Needed 1,000 times a year, two to a machine: the rod that carries a drop sensor below a guide bush and lets the user set its height over about 107 mm. The bush is 31 mm long with 6.5 mm holes, and an M4 thumb screw clamps one rod; each end takes an M3 screw, the upper through a 1.5 mm link that stops on the bush and the lower through the sensor, whose cheeks rise 1.5 mm past the rod's end and stop under the bush. Salt buffer splashes on it, and a tube may knock the sensor sideways with 10 N.

Length follows from the travel: 107.5 mm of movement, 31 mm of bush and the 1.5 mm by which the sensor's cheeks overlap the rod add up to 140 mm.

Bright 304 bar of 6.35 mm slides in the 6.5 mm holes as it comes, so the outside needs no work. It resists the splashes, and it is hard enough for a thumb screw to bear on. The rod is only faced to length, chamfered 0.3 mm and tapped M3, 9 mm deep, at both ends. Either end can go up.

At the lowest setting 109 mm hangs free, and the sensor's foot lies 24.5 mm lower. The loose rod has 0.15 mm of play in its hole, so the clamped one may take a 10 N knock there alone. The foot then gives 10 x 133.5³ / (3 x 193,000 x 80) = 0.51 mm and springs back. The drop's nozzle and its light beam both sit in the sensor and move together, so this is too little to matter to a falling drop.

The model, in OpenSCAD:

```openscad
// Outlet rod.

$fn = 96;
eps = 0.01;

SIZE = 3;         // M3
PITCH = 0.5;      // ISO metric coarse
TAP_DRILL = 2.5;
THREAD = 9;

ROD_D = 6.35;
ROD_Z = [311, 451];
ROD_L = ROD_Z[1] - ROD_Z[0];
EDGE = 0.3;       // lead-in chamfer


// A tapped hole, drilled three pitches deeper than its thread.
module tap(size, drill, thread, pitch) {
    r = drill / 2;
    depth = thread + 3 * pitch;
    rotate_extrude()
        polygon([
            [0, -eps], [size / 2, -eps], [size / 2, thread],
            [r, thread], [r, depth], [0, depth + r / tan(59)]
        ]);
}

// A turned rod with a lead-in chamfer on each end.
module rod(d, length, edge) {
    r = d / 2;
    rotate_extrude()
        polygon([
            [0, 0], [r - edge, 0], [r, edge],
            [r, length - edge], [r - edge, length], [0, length]
        ]);
}

difference() {
    rod(ROD_D, ROD_L, EDGE);
    tap(SIZE, TAP_DRILL, THREAD, PITCH);
    translate([0, 0, ROD_L])
        rotate([180, 0, 0])
            tap(SIZE, TAP_DRILL, THREAD, PITCH);
}
```
